- Closes the cable side of a robot's upper arm; apprentices see it and touch it.
- Datum: the shoulder axis, x forward, z towards the elbow axis at z = 230 mm.
- It lies in a rebate 2.5 mm deep, whose floor is a ledge 2 mm wide round the arm's opening, with bosses at the threads. The rebate's edge runs round these arcs: radius 50 at (0, 0), hollow radius 22 at (40.5, 163), radius 41 at (0, 230), radius 28 at (-38, 171).
- M3 threads in the rebate's floor at (8, 263), (-56, 104), (22, 115) and (6, -44.5).
- Cable brackets inside reach to 3.5 mm below that floor.
- It should be flush with the arm, flame retardant, and removable with one key.
- 5 to 35 °C, dry; hand pressure only.
- Quantity: 1,000 a year.

A curved plate 320 mm long, coloured and flame retardant, at 1,000 a year: I mould it in ABS V0, so it needs no painting.

The wall is 2.5 mm, which fills the rebate and brings the face flush. The outline stays 0.4 mm inside the rebate's edge, with 3° of draft and a 0.8 mm rounded rim.

A flat plate of this length can warp and feels soft under a hand. Five ribs cross its inner face. They are 1.4 mm wide, little more than half the wall, to limit sink marks outside. They are only 1.2 mm high, so they stay 2.3 mm clear of the cable brackets. Ribs this low stiffen the plate by only about a tenth across its width, and not at all along it: a 50 N push in the middle still bends it by about 2 mm, and the four screws have to pull any warp flat. Over a cable bracket, such a push leaves only about 0.3 mm of the 2.3 mm.

Each screw sits in a well 6.8 mm across and 1.2 mm deep. This leaves 1.3 mm of plastic under the head, which stands out by about 0.45 mm. The screw at (-56, 104) is only 3.4 mm from the edge: a round well there would break through the rounded rim and leave a film of 0.1 mm at most, which cannot be moulded cleanly. So this well runs out through the rim as an open slot, 7 mm wide and 1.2 mm deep. The screw's head still rests wholly on plastic, about 0.55 mm inside the edge. The gate is on a small pad near the middle of the inner face, where its mark is hidden and the flow paths to both ends are similar.

CAD program (CadQuery, mm):

```python
"""Left arm cover."""

import math
import cadquery as cq


def polar(radius, angle, centre=(0, 0)):
    return centre[0] + radius * math.cos(math.radians(angle)), centre[1] + radius * math.sin(math.radians(angle))


ARM_LENGTH = 230
LID_T = 2.5
LID_INSET = 2
CHEEK_OUT = {1: 80, -1: 86}  # left, right
CHEEK = [(0, 0, 52), (40.5, 163, -20), (0, ARM_LENGTH, 43), (-38, 171, 30)]
LID_SCREWS = {1: [(8, 263), (-56, 104), (22, 115), (6, -44.5)], -1: [(36, 50), (-49, 48), (19, 186), (-50, 199)]}


def lean(length, angle):
    """How far a drafted face leans in over that length."""
    return abs(length) * math.tan(math.radians(angle))


def tangents(circles, grow=0):
    """The straights of a band laid anticlockwise round circles (u, v, radius); a negative radius is a hollow."""
    straights = []
    for a, b in zip(circles, circles[1:] + circles[:1]):
        angle = math.degrees(math.atan2(b[1] - a[1], b[0] - a[0]) - math.acos((a[2] - b[2]) / math.dist(a[:2], b[:2])))
        straights.append((polar(a[2] + grow, angle, a), polar(b[2] + grow, angle, b)))
    return straights


def outline(circles, level, grow=0):
    """The wire round that band, in (x, z) at a level along y."""
    sketch = cq.Workplane("XZ", origin=(0, level, 0))
    if len(circles) == 1:
        x, z, radius = circles[0]
        return sketch.moveTo(x, z).circle(radius + grow).val()
    straights = tangents(circles, grow)
    sketch = sketch.moveTo(*straights[0][0])
    for (_, end), (onward, _) in zip(straights, straights[1:] + straights[:1]):
        sketch = sketch.lineTo(*end).tangentArcPoint(onward, relative=False)
    return sketch.close().val()


def pad(circles, start, end, draft, grow=0):
    """A solid on an outline, from start to end along y, narrowing by the draft."""
    wires = [outline(circles, start, grow), outline(circles, end, grow - lean(end - start, draft))]
    return cq.Workplane(obj=cq.Solid.makeLoft(wires, True))


LID_WELL, LID_RIB_H, LID_GATE = 1.2, 1.2, (-15, 105)
LID_RIBS = [(-42, 34, 25), (-48, 26, 70), (-54, 12, 135), (-50, 12, 172), (-32, 30, 225)]  # from x, to x, at z
LID_SLOT = [(-56, 104, 3.5), (-64, 104, 3.5)]  # the well nearest the edge runs out through the rim, where a wall would be a mere film
side = 1

outer = CHEEK_OUT[side]
inner = outer - LID_T
cover = pad(CHEEK, side * inner, side * outer, 3, -LID_INSET - 0.4)
cover = cover.edges(">Y" if side > 0 else "<Y").fillet(0.8)

for rib in [[(x0, z, 0.7), (x1, z, 0.7)] for x0, x1, z in LID_RIBS] + [[(*LID_GATE, 2)]]:
    cover = cover.union(pad(rib, side * inner, side * (inner - LID_RIB_H), 2))

cover = cover.cut(pad(LID_SLOT, side * outer, side * (outer - LID_WELL), 3))

# half section (radius, y) of a screw hole and its well
profile = [(0, 0), (3.4, 0), (3.3, -LID_WELL), (1.9, -LID_WELL), (1.8, -LID_T), (0, -LID_T)]
screw = cq.Workplane("XY").polyline([(r, side * y) for r, y in profile]).close().revolve(360, (0, 0), (0, 1))
for x, z in LID_SCREWS[side]:
    cover = cover.cut(screw.translate((x, side * outer, z)))

result = cover
```
